Background: a robot's forearm turns beside its upper arm. A dog on the elbow housing swings round the elbow axis and must be stopped at both ends of its travel by a piece on the upper arm's flat inner face.

Requirements, from the elbow axis and that face:
- Two bought buffers, 18 mm across and 12 mm long with 10 mm M6 studs, point outward across the arm. Their axes lie 132 mm from the elbow axis toward the shoulder and 11 mm above the face. Their backs are 92 mm to each side of the centreline.
- Either buffer is pushed inward along its axis with 44 kN.
- The elbow's hub, 130 mm in radius, turns in the space between.
- The arm is cast aluminium and may be drilled. A bent piece must come off without harming it.
- 300 a year.

Joining the two buffer seats by a straight bar would run it into the hub. The bar's main part therefore lies further back, 160 mm from the elbow axis, and an ear at each end reaches forward to carry a buffer. The side toward the hub is hollowed to 143 mm radius, 13 mm clear of it. At its waist the bar is still 32 mm wide, and it is 22 mm high.

Four M8 screws with sunk heads hold it down, and two 10 mm dowels, 64 mm apart, take the push. The dowel holes go right through and are 0.05 mm oversize, so the bar lifts off its pins. As the buffers sit 28 mm in front of the dowels, a push also twists the bar, and one dowel bears about 29 kN. Whether its seat in the aluminium stands that is to be tested. The pins are hardened ones, ISO 8734 10 x 32: 29 kN loads a 10 mm pin with about 370 N/mm² in shear. Unhardened steel, as in ISO 2338, yields at some 250; hardened steel stands more than twice the load.

Milled from C45 flat bar.

The part in FreeCAD (millimetres):

```python
"""Elbow stop bar. Its origin lies on the arm's face, on the centreline, 160 mm from the elbow axis toward the shoulder; x points to that axis and z away from the face."""

import math
import FreeCAD as App
import Part
from FreeCAD import Vector

ARM_LENGTH = 850
DOWEL_PLAY = 0.05  # an oversize reamer, for a block that slides over two round dowels
ELBOW_HUB_R = 130
ELBOW_BAR_X, ELBOW_BUFFER_X = 690, 718
Y, Z = Vector(0, 1, 0), Vector(0, 0, 1)


def polar(r, angle):
    return r * math.cos(math.radians(angle)), r * math.sin(math.radians(angle))


def hull(circles):
    """A taut outline round circles (u, v, r), anticlockwise; a negative radius hollows it."""
    leave = [math.degrees(math.atan2(b[1] - a[1], b[0] - a[0]) - math.acos((a[2] - b[2]) / math.dist(a[:2], b[:2]))) for a, b in zip(circles, circles[1:] + circles[:1])]
    spot = lambda c, angle: Vector(*c[:2], 0) + Vector(*polar(c[2], angle), 0)
    edges = []
    for k, c in enumerate(circles):
        sweep = (leave[k] - leave[k - 1]) % 360 - (360 if c[2] < 0 else 0)
        edges.append(Part.Arc(*(spot(c, leave[k - 1] + f * sweep) for f in (0, 0.5, 1))).toShape())
        edges.append(Part.LineSegment(spot(c, leave[k]), spot(circles[(k + 1) % len(circles)], leave[k])).toShape())
    return Part.Wire(edges)


PITCHES = {3: 0.5, 4: 0.7, 5: 0.8, 6: 1, 8: 1.25, 10: 1.5, 12: 1.75, 16: 2}
TAP_DRILLS = {3: 2.5, 4: 3.3, 5: 4.2, 6: 5, 8: 6.8, 10: 8.5, 12: 10.2, 16: 14}
CLEARANCES = {3: 3.4, 4: 4.5, 5: 5.5, 6: 6.6, 8: 9, 10: 11, 12: 13.5, 16: 17.5}
COUNTERBORES = {3: 6.5, 4: 8, 5: 10, 6: 11, 8: 15, 10: 18, 12: 20, 16: 26}
DRILL_POINT = math.tan(math.radians(90 - 140 / 2))


def screw_hole(x, y, m, grip, over):
    """A clearance hole, counterbored down to the plane where the screw's head bears."""
    return [
        Part.makeCylinder(COUNTERBORES[m] / 2, over + 0.5, Vector(x, y, grip)),
        Part.makeCylinder(CLEARANCES[m] / 2, grip + 1.5, Vector(x, y, -1)),
    ]


def tapped_hole(spot, way, m, depth):
    """A blind tapped hole into a face that looks along way, with the drilled hole under it."""
    core, deep = TAP_DRILLS[m] / 2, depth + 2 * PITCHES[m]
    return [
        Part.makeCylinder(m / 2, depth + 0.5, spot + way * 0.5, way * -1),
        Part.makeCylinder(core, deep - depth, spot - way * depth, way * -1),
        Part.makeCone(core, 0, core * DRILL_POINT, spot - way * deep, way * -1),
    ]


ELBOW_BAR_HEIGHT = 22
ELBOW_BAR_HALF = 92
ELBOW_BAR_EAR = [(-12, 60, 3), *((ELBOW_BUFFER_X - ELBOW_BAR_X + u, ELBOW_BAR_HALF - 3, 3) for u in (-11, 11))]  # curves round the hub, into the dog's path
ELBOW_BAR = [*((u, -v, r) for u, v, r in ELBOW_BAR_EAR), (ARM_LENGTH - ELBOW_BAR_X, 0, -ELBOW_HUB_R - 13), *ELBOW_BAR_EAR[::-1]]

cuts = []
for v in (-48, -16, 16, 48):
    cuts += screw_hole(0, v, 8, 13, 10)
for v in (-32, 32):
    cuts.append(Part.makeCylinder((10 + DOWEL_PLAY) / 2, ELBOW_BAR_HEIGHT + 2, Vector(0, v, -1)))
for s in (-1, 1):
    cuts += tapped_hole(Vector(ELBOW_BUFFER_X - ELBOW_BAR_X, s * ELBOW_BAR_HALF, ELBOW_BAR_HEIGHT / 2), Y * s, 6, 12)

result = Part.Face(hull(ELBOW_BAR)).extrude(Z * ELBOW_BAR_HEIGHT).cut(cuts)
Part.show(result)
```
